This arm carries a drive wheel and a castor on one side of a transport robot, and swings so both stay on the floor. One piece should fit left or right; 1,000 a year.

Take the wheel's axis as datum, with distances rearward. The wheel's reducer has an 80 mm body, 32 mm long behind a flange with six M5 screws on a 92 mm circle. The pivot is 190 mm back and 12 mm below, on a steel sleeve of 36.08 mm h7, pressed in. The castor's steel arm lies on top, 27 mm above the axis, held by M8 screws, and may start 148 mm back.

The base plate's top is 50 mm below the axis, with a slot 80 mm wide under the reducer. A stop stands 12 mm high on it, from 226 to 256 mm back. The wheel must sink 7 mm and rise 10 mm, then stop. Tyre load is up to 1.2 kN, wheel torque 70 N m.

Two accurate bores in one stiff piece settle the process: I mill it from 6061-T6 plate, 32 mm thick, so the reducer's body is held over its full length.

Bending is mild. At the pivot's bore the tyre's 1.2 kN × 190 mm makes 228 N m, and the wheel's torque adds at most 70 N m. With 21 mm of metal above the bore and 9 mm below, these 298 N m give about 22 MPa.

Three M8 threads for the castor's arm go 21 mm deep into the top edge, 164, 216 and 240 mm back. One straight above the pivot would drill into its bore, since only 21 mm of metal lies there.

The shape makes its own stops. A nose ahead of the reducer lands on the base plate when the wheel has sunk 7 mm. Behind the pivot a sole, cut at 3°, lands flat on the stop when it has risen 10 mm. The reducer's threads and the bores' chamfers are cut from both faces, so one part serves both sides.

CAD program (CadQuery, mm):

```python
"""Rocker. The axle is z, and +y is up in the robot. Both faces are alike, so that it fits either side."""

import math
import cadquery as cq

BASE_Z = 22
BASE_T = 8
FLOOR = BASE_Z + BASE_T
CASTOR_TOP = 107
AXLE_Z = 80
REDUCER_D = 80
REDUCER_CIRCLE = 46
ROCKER_T = 32
ROCKER_R = 54
PIVOT_X = 190
PIVOT_Z = 68
ROCKER_NOSE, ROCKER_CORNER = (-ROCKER_R, 39), 6  # this corner stops on the base plate as the wheel sinks
ROCKER_BELLY, ROCKER_SOLE, ROCKER_RISE = 41, (226, 256), 3  # the sole lands flat on a welded stop when the wheel has risen by this angle
PIVOT_FIT = 36
HEAVY_T = 12
ARM_SCREW_X = (164, 216, 240)
PITCH = {3: 0.5, 4: 0.7, 5: 0.8, 6: 1, 8: 1.25, 10: 1.5}


def tan(degrees):
    return math.tan(math.radians(degrees))


def cos(degrees):
    return math.cos(math.radians(degrees))


def tapped(places, size, depth):
    """A blind tapped hole at each of the current places; the drill goes three pitches further."""
    return places.cboreHole(size - PITCH[size], size, depth, depth + 3 * PITCH[size])


def rocker_blank():
    """Seen along the axle, with the rear at +x."""
    nose, belly, top, heel = ROCKER_NOSE[1] - AXLE_Z, ROCKER_BELLY - AXLE_Z, CASTOR_TOP - AXLE_Z, ROCKER_SOLE[1]
    sole = [(x, PIVOT_Z - AXLE_Z - (PIVOT_Z - FLOOR - HEAVY_T) / cos(ROCKER_RISE) + (x - PIVOT_X) * tan(ROCKER_RISE)) for x in ROCKER_SOLE]

    def rim_x(y):
        return math.sqrt(ROCKER_R**2 - y**2)

    def on_rim(edge):
        c = edge.Center()
        return abs(math.hypot(c.x, c.y) - ROCKER_R) < 0.01 and abs(c.y) > 1

    def on_corner(edge):
        c = edge.Center()
        return c.x > heel - 0.01 or abs(c.x - ROCKER_NOSE[0]) + abs(c.y - nose) < 0.01

    return (
        cq.Workplane("XY")
        .moveTo(-ROCKER_R, 0)
        .lineTo(ROCKER_NOSE[0], nose)
        .lineTo(-rim_x(nose), nose)
        .threePointArc((0, -ROCKER_R), (rim_x(belly), belly))
        .lineTo(PIVOT_X, belly)
        .lineTo(*sole[0])
        .lineTo(*sole[1])
        .lineTo(heel, top)
        .lineTo(rim_x(top), top)
        .threePointArc((0, ROCKER_R), (-ROCKER_R, 0))
        .close()
        .extrude(ROCKER_T)
        .edges("|Z").filter(on_rim).fillet(10)
        .edges("|Z").filter(on_corner).fillet(ROCKER_CORNER)
    )


ROCKER_BORES = [((0, 0), REDUCER_D), ((PIVOT_X, PIVOT_Z - AXLE_Z), PIVOT_FIT)]
ROCKER_TAPS = [(ROCKER_T / 2, x) for x in ARM_SCREW_X]

near_face = cq.Workplane("XY")
far_face = cq.Workplane("XY", origin=(0, 0, ROCKER_T))
arm_seat = cq.Workplane("ZX", origin=(0, CASTOR_TOP - AXLE_Z, 0))

rocker = rocker_blank()
for centre, bore in ROCKER_BORES:
    rocker = (
        rocker.copyWorkplane(far_face)
        .pushPoints([centre])
        .hole(bore)
        .edges("%CIRCLE")
        .filter(lambda e: abs(e.radius() - bore / 2) < 0.01)
        .chamfer(0.5)
    )

rocker = (
    rocker.copyWorkplane(far_face)
    .polarArray(REDUCER_CIRCLE, 0, 360, 6)
    .cboreHole(5 - PITCH[5], 5, 13)
    .copyWorkplane(near_face)
    .polarArray(REDUCER_CIRCLE, 0, 360, 6)
    .circle(2.5)
    .cutBlind(13)
)
rocker = tapped(rocker.copyWorkplane(arm_seat).pushPoints(ROCKER_TAPS), 8, 21)

result = rocker
```
